Please design the loose half of a cable clamp. It presses one upright single-core cable, 22 to 40 mm across, against a flat steel bracket, so that the cable's weight does not hang on its lug. One size has to fit every cable in that range.

Datum is the middle of the bracket's face, level with its bolts. The bracket has two 9 mm holes, 36 to the left and right, for M8 x 40 bolts with heads 13 across flats on your side. Its face is 2 mm thick and reaches 49 to each side, 15 up and 26 down.

The cable carries up to 100 A of alternating current, and it is the only phase inside the clamp. The air is indoor air with condensation. Yearly need is 2400, three per cubicle.

A vee centres any cable, so one bent strip covers the range. Its flanks stand at 90° and it is 24 deep. A cable of radius r then needs 2.41 r between bracket and the vee's point: the ears stand 2.6 mm off the bracket at 22 across and 24.3 at 40. The thickest needs 3 + 24.3 + 2 + 6.8 = 36 mm of the 40 mm bolts, nut included.

The strip is 3 mm aluminium, laser cut and bent. With the steel bracket, a steel saddle would close a magnetic ring round one phase; aluminium leaves it open, and it does not rust.

The bend at the vee's point has 9 mm inside radius. That is less than the 11 of the thinnest cable, which therefore rests on both flanks. The ears reach 47 to each side, with 9 mm holes at 36, where the bolt heads clear the bends by 2 mm.

CAD program (CadQuery, mm):

```python
"""Cable saddle. A vee that is shut at 20: on a cable of 22 to 40 its ears stand 2.6 to 24.3 off the bracket.

Drawn shut: the datum on the bracket's face lies at x = 14, y = 0, z = 0. x points into the bracket, and z up.
"""

import math

import cadquery as cq

STOUT = 3
CLAMP_U = 14
CLAMP_VEE = 24
CLAMP_BOLT = 36

u, vee, tip = CLAMP_U, CLAMP_VEE, CLAMP_BOLT + 11

# The section of a bent strip: one face runs through the near points, and the metal lies to its left.
near = [(u, -tip), (u, -vee), (u - vee, 0), (u, vee), (u, tip)]
bend = vee + STOUT * math.tan(math.radians(22.5))
far = [
    (u - STOUT, -tip),
    (u - STOUT, -bend),
    (u - vee - STOUT * math.sqrt(2), 0),
    (u - STOUT, bend),
    (u - STOUT, tip),
]
saddle = cq.Workplane("XY").polyline(near + far[::-1]).close().extrude(12.5, both=True)

# Each bend has its outside radius one thickness larger than its inside radius
for (x, y), r in [
    (near[1], STOUT + STOUT),
    (far[1], STOUT),
    (far[2], 9 + STOUT),
    (near[2], 9),
    (near[3], STOUT + STOUT),
    (far[3], STOUT),
]:
    saddle = saddle.edges("|Z").edges(cq.selectors.NearestToPointSelector((x, y, 0))).fillet(r)

holes = (
    cq.Workplane("YZ")
    .pushPoints([(-CLAMP_BOLT, 0), (CLAMP_BOLT, 0)])
    .circle(9 / 2)
    .extrude(20)
)

result = saddle.cut(holes)
```
